The pump tube of a chocolate fountain stands in this foot, which lifts off its base by hand for washing.

Heights count from the shoulders of three fixed posts. These stand at radius 37.5 mm, at 60°, 180° and 300°, and taper from 7.4 to 7 mm over their 20 mm height. The bowl floor is 3.5 mm below the shoulders. Chocolate must flow in to the centre from all sides, with at least 8 mm of open height under the middle. The steel tube, 38 mm outside with a 0.6 mm wall, ends 6.5 mm up and carries the tiers; it stays in the foot for good. A 35 mm auger turns inside it and drags on it with up to 0.3 N·m.

The tower should stand upright within half a degree, since a leaning tower breaks the curtain. Service is at 42 °C in chocolate, then hot washing-up water. Annual need 50,000.

The foot is a ring on three arms with a socket at each end. The sockets reach down to the shoulders, but the ring starts 6 mm up, which leaves a 9.5 mm inlet above the floor. I mould it in PP, which stands chocolate and hot water.

Each socket is 21 mm high. Two flats follow the post's taper with 0.1 mm of play, so the tower rocks about 0.1/19, or 0.3°. Along the arm the bore leaves 0.3 mm: a 25 K rise moves the socket out by 37.5 × 25 × 0.00015 = 0.14 mm, and the foot must still lift off. Drag puts only 0.3 / (3 × 0.0375) = 2.7 N on each post.

The tube is expanded in place. The seat is chamfered below for a flare and above for a bead, which lock it lengthwise. Three keyways take dimples that stop it turning.

The model, in OpenSCAD:

```openscad
// Tower foot.

$fn = 96;

POST_CIRCLE = 37.5;
POST_D = 7;
POST_H = 20;
SOCKET_D = 12.5;
SOCKET_H = 21;
SOCKET_PLAY = 0.6;
HUB_D = 42.5;
HUB_H = 15;
ARM_T = 2.5;
POST_ROOT = 7.4;
GUIDE_PLAY = 0.1;
TUBE_D = 38;
FLARE_TO = 8;
DIMPLE_AT = 16.7;
DIMPLE_R = 3;
DIMPLE_Z = 14;
POSTS = [60, 180, 300];
ARM_FILLET = 3;
SOCKET_FILLET = 0.8;
eps = 0.01;

// A drafted boss or core pin from z = 0 to height, d across at its tip.
module peg(d, height, draft) {
    root = d / 2 + abs(height) * tan(draft);
    mirror([0, 0, height < 0 ? 1 : 0])
        cylinder(h = abs(height), r1 = root, r2 = d / 2);
}

// All that lies within a profile that starts on the axis.
module filled(rows) {
    rotate_extrude()
        polygon([each rows, [0, rows[len(rows) - 1][1]]]);
}

// Two flats follow the post's taper and keep the tower from rocking;
// along the arm the bore stays wide, so that the foot can swell
module socket_bore() {
    mouth = (POST_ROOT + GUIDE_PLAY) / 2;
    top = mouth - (POST_ROOT - POST_D) / 2 * SOCKET_H / POST_H;
    intersection() {
        rotate([90, 0, 90])
            linear_extrude(2 * POST_D, center = true)
                polygon([
                    [-mouth, -eps], [mouth, -eps],
                    [top, SOCKET_H + eps], [-top, SOCKET_H + eps]
                ]);
        translate([0, 0, -eps])
            peg(POST_D + SOCKET_PLAY, SOCKET_H + 2 * eps, 0.6);
    }
}

// Hub and arms, drafted towards the bottom.
module plan() {
    inset = HUB_H * tan(0.8);
    cylinder(h = HUB_H, r1 = HUB_D / 2 - inset, r2 = HUB_D / 2);
    for (angle = POSTS)
        rotate(angle) {
            arm(inset);
            arm_root(inset);
        }
}

module arm(inset) {
    half = ARM_T / 2;
    translate([POST_CIRCLE / 2, 0, 0])
        rotate([90, 0, 90])
            linear_extrude(POST_CIRCLE / 2)
                polygon([
                    [-half + inset, 0], [half - inset, 0],
                    [half, HUB_H], [-half, HUB_H]
                ]);
}

// A web between hub and arm, hollowed by the fillet on each side.
module arm_root(inset) {
    y = ARM_T / 2 + ARM_FILLET;
    x = sqrt(pow(HUB_D / 2 + ARM_FILLET, 2) - y * y);
    k = 1 / cos(180 / $fn);  // facets touch the fillet from outside, so the web sinks into the arm
    difference() {
        linear_extrude(HUB_H)
            polygon([[0, 0], [x, -y], [x, y]]);
        for (side = [-1, 1])
            translate([x, side * y, -eps])
                cylinder(h = HUB_H + 2 * eps, r1 = (ARM_FILLET + inset) * k, r2 = ARM_FILLET * k);
    }
}

module socket() {
    bottom = SOCKET_D / 2 - 0.25;
    top = SOCKET_D / 2 + 0.05;
    lean = atan2(top - bottom, SOCKET_H);
    x = bottom + SOCKET_FILLET * (tan(lean) - 1 / cos(lean));
    steps = 24;
    filled([
        [0, 0],
        for (i = [0 : steps])
            let (a = -90 + i * (90 - lean) / steps)
                [x + SOCKET_FILLET * cos(a), SOCKET_FILLET * (1 + sin(a))],
        [top, SOCKET_H]
    ]);
}

// the tube's seat, chamfered for its flare and bead
module tube_seat() {
    r = TUBE_D / 2;
    low = SOCKET_H - HUB_H;
    filled([
        [0, low - eps],
        [r + 0.6, low - eps],
        [r + 0.6, low],
        [r - 0.04, FLARE_TO],
        [r + 0.12, SOCKET_H - 1.5],
        [r + 0.45, SOCKET_H],
        [r + 0.45, SOCKET_H + eps]
    ]);
}

module foot() {
    difference() {
        union() {
            translate([0, 0, SOCKET_H - HUB_H])
                plan();
            for (angle = POSTS)
                rotate(angle)
                    translate([POST_CIRCLE, 0, 0])
                        socket();
        }
        for (angle = POSTS)
            rotate(angle)
                translate([POST_CIRCLE, 0, 0])
                    socket_bore();
        tube_seat();
        // keyways for its dimples
        for (angle = POSTS)
            rotate(angle)
                translate([DIMPLE_AT, 0, SOCKET_H + eps])
                    peg(2 * DIMPLE_R, DIMPLE_Z - DIMPLE_R - SOCKET_H - eps, 0.6);
    }
}

foot();
```
